Two plastic covers meet at the rear of a truck's power unit, and one post on the left has to hold both. Take x forward from the rear cover's inner face at deck level, y left from the truck's middle, and z up from the steel deck. The rear cover's inner face leans forward by 22 mm in 502. Its two M6 screws sit at y = 145, z = 90 and 350, square to that face. The top cover rests at z = 520, with an M6 screw from above at x = 58, y = 215. Somebody leaning on the rear cover may push 300 N forward at z = 350. The post stands on the deck, and the covers come off often for service. Yearly need: 60.

One bent strip can offer a face to each cover: an upright web that follows the rear cover's 2.5 degree lean, a level flange at the top for the upper cover, and a 34 mm foot to weld to the deck.

The screws lie 70 mm apart across the truck. A strip 104 mm wide takes them all with 17 mm beside each.

The push bends the web at its foot: 300 N × 350 mm = 105 N m. In 6.35 mm plate the section has 699 mm³, so 150 MPa. In 4.76 mm plate it would be 267 MPa, and S235 would yield.

The same thickness gives six turns of M6 thread, so the screws go straight into the post and no loose nuts lie behind the covers. It is laser-cut, bent with 10 mm inside radii, tapped, and welded on before painting.

CAD program (build123d, mm):

```python
"""Left hood post.

Here y points up and z to the right. The rear cover's inner face meets deck level at x = -786, y = 309.7; z = 0 is the post's middle, 180 mm left of the truck's.
"""

import math
from build123d import *

Y = Vector(0, 1, 0)
Z = Vector(0, 0, 1)
CUT = Mode.SUBTRACT
T5 = 4.76
T6 = 6.35
T13 = 12.7
BODY_REAR = -795
BODY_TOP = 812
DECK_Z = 297
DECK_TOP = DECK_Z + T13
COVER_WALL = 4
HOOD_LEAN = 22
HOOD_REAR = BODY_REAR + T5 + 0.24
HOOD_SLOPE = math.atan2(HOOD_LEAN, BODY_TOP - DECK_TOP)
HOOD_POST_Y = 180
HOOD_POST_W = 104
HOOD_SCREW_Y = 145
HOOD_SCREW_Z = (400, 660)
SCOOP_X = -728
SCOOP_Y = 215
SCOOP_Z = 834


def outline(corners, mode=Mode.ADD):
    """A closed outline through corners (u, v) or (u, v, radius)."""
    points, turns = [Vector(c[0], c[1]) for c in corners], []
    for k, corner in enumerate(corners):
        here, r = points[k], corner[2] if len(corner) > 2 else 0
        back, on = (points[k - 1] - here).normalized(), (points[(k + 1) % len(points)] - here).normalized()
        half = math.radians(back.get_angle(on)) / 2
        reach = r / math.tan(half)
        turns.append([here + back * reach, here + (back + on).normalized() * (r / math.sin(half) - r), here + on * reach] if r else [here])
    edges = []
    for turn, following in zip(turns, turns[1:] + turns[:1]):
        if len(turn) > 1:
            edges.append(Edge.make_three_point_arc(*turn))
        if (following[0] - turn[-1]).length > 1e-6:
            edges.append(Edge.make_line(turn[-1], following[0]))
    add(Face(Wire(edges)), mode=mode)


def shifted(corners, by, closed=True):
    """The same corners, moved to the left of their run."""
    points, out = [Vector(c[0], c[1]) for c in corners], []
    for k, corner in enumerate(corners):
        before, after = points[k] - points[k - 1], points[(k + 1) % len(points)] - points[k]
        if not closed:
            before, after = before if k else after, after if k < len(points) - 1 else before
        a, b = Z.cross(before.normalized()), Z.cross(after.normalized())
        moved = points[k] + (a + b) * (by / (1 + a.dot(b)))
        out.append((moved.X, moved.Y, *[r - math.copysign(1, a.cross(b).Z) * by for r in corner[2:]]))
    return out


def folded(path, t, r):
    """The section of a bent sheet: one face follows path, the metal lies to its left, r is the inside radius."""
    points = [Vector(*p) for p in path]
    bends = [(b.X, b.Y, r + t * ((b - a).cross(c - b).Z > 0)) for a, b, c in zip(points, points[1:], points[2:])]
    face = [path[0], *bends, path[-1]]
    outline(face + shifted(face, t, closed=False)[::-1])


def rod(d, start, way, length, mode=Mode.ADD):
    add(Solid.make_cylinder(d / 2, length, Plane(start, z_dir=way)), mode=mode)


def hood_x(z):
    return HOOD_REAR + (z - DECK_TOP) * math.tan(HOOD_SLOPE)


HOOD_NORMAL = Vector(-math.cos(HOOD_SLOPE), 0, math.sin(HOOD_SLOPE))
hand = -1

back = lambda z: hood_x(z) + COVER_WALL / math.cos(HOOD_SLOPE)
top = SCOOP_Z - COVER_WALL
with BuildPart() as post:
    with BuildSketch():
        folded([(SCOOP_X + 16, top), (back(top), top), (back(DECK_TOP), DECK_TOP), (back(DECK_TOP) + 34, DECK_TOP)], T6, 10)
    extrude(amount=HOOD_POST_W / 2, both=True)
    rod(6, (SCOOP_X, top, hand * (SCOOP_Y - HOOD_POST_Y)), -Y, T6, CUT)
    for z in HOOD_SCREW_Z:
        rod(6, (hood_x(z), z, hand * (HOOD_SCREW_Y - HOOD_POST_Y)), Vector(-HOOD_NORMAL.X, -HOOD_NORMAL.Z, 0), COVER_WALL + T6 + 1, CUT)

result = post.part
```
